Four of these go into each folding drone, so the need is 200,000 a year. Each is the vertical axle on which an arm swings through up to 116° by hand, greased, for the product's life.

Measure z from the underside of the arm's root (mm). The hull has a 4 H8 seat with its mouth at z −0.2 and at least 1.6 of depth. The arm's hub has a reamed 4.0 bore from z 0.4 to 7.0, with a 0.3 × 45° lead-in at its lower end, and must not rub on the hull. A bracket above has a 3.5 H8 seat from z 7.1 to 8.6.

Assembly is from above: the pin into the hull, then the arm, then the bracket. A landing tips the arm with 1.6 N m. The drone is used outdoors in dry weather.

Small, stepped and needed by the hundred thousand, this is a cold-headed part. Steel C10C flows well, and nickel plating keeps rust out of the hinge.

The foot is 4.03 mm and the tip 3.53, so both grip their reamed seats lightly. Between them the journal is 3.94 mm, which leaves the arm 0.06 of play. The tip is thinner than the journal and passes through the arm's bore without touching it.

A collar, 6.4 across and 0.6 thick, fills the gap between hull and hub. It stops the pin at its depth and serves as the arm's thrust washer, so no loose washer has to be fitted. Foot and tip are pointed to find their seats.

Bore and journal bear on each other from the end of the lead-in, z 0.7, to the end of the journal, z 6.9. With 1.6 N m over these 6.2 mm, the edge pressure is 6 × 1,600 / (4 × 6.2²) = 62 MPa. That loads the arm's plastic far more than the steel.

The model, in build123d:

```python
"""Hinge pin. It stands in the hull before arm and bracket come; its collar keeps it in, and is the arm's thrust washer."""

import math
from build123d import *

HUB_Z = (1.9, 7)
PIVOT_Z = 0.4
HINGE_BORE = 4
PIN_PLAY = 0.06
PIN_D, PIN_Z, PIN_COLLAR = HINGE_BORE - PIN_PLAY, (-1.7, 9.2), (6.4, 0.6)
PIN_FOOT, PIN_TIP, PIN_PRESS = 4, 3.5, 0.03  # the pin's seats in hull and bracket are reamed, and grip it lightly
PIN_SEAT_Z = PIVOT_Z - PIN_COLLAR[1]
BRACKET_Z = (1.85, 7.1, 8.6)


def outline(corners, whole=False):
    """A face through (x, y) or (x, y, radius); unless whole, the corners are the right half."""
    corners = list(corners) if whole else [*corners, *((-c[0], *c[1:]) for c in reversed(corners))]
    if sum(a[0] * b[1] - a[1] * b[0] for a, b in zip(corners, corners[1:] + corners[:1])) < 0:
        corners.reverse()
    face = Face(Wire.make_polygon([c[:2] for c in corners]))
    for corner in (c for c in corners if len(c) > 2):
        face = face.fillet_2d(corner[2], [min(face.vertices(), key=lambda v: math.dist((v.X, v.Y), corner[:2]))])
    return face


FOOT_R, TIP_R = (PIN_FOOT + PIN_PRESS) / 2, (PIN_TIP + PIN_PRESS) / 2
PIN_PROFILE = [(0, PIN_Z[0]), (FOOT_R - 0.2, PIN_Z[0]), (FOOT_R, PIN_Z[0] + 0.2), (FOOT_R, PIN_SEAT_Z), (PIN_COLLAR[0] / 2, PIN_SEAT_Z), (PIN_COLLAR[0] / 2, PIVOT_Z),
               (PIN_D / 2, PIVOT_Z), (PIN_D / 2, HUB_Z[1] - 0.1), (TIP_R, BRACKET_Z[1]), (TIP_R, PIN_Z[1] - 0.6), (TIP_R - 0.6, PIN_Z[1]), (0, PIN_Z[1])]
profile = PIN_PROFILE

with BuildPart() as part:
    with BuildSketch(Plane.XZ):
        add(outline(profile, whole=True))
    revolve()

result = part.part
```
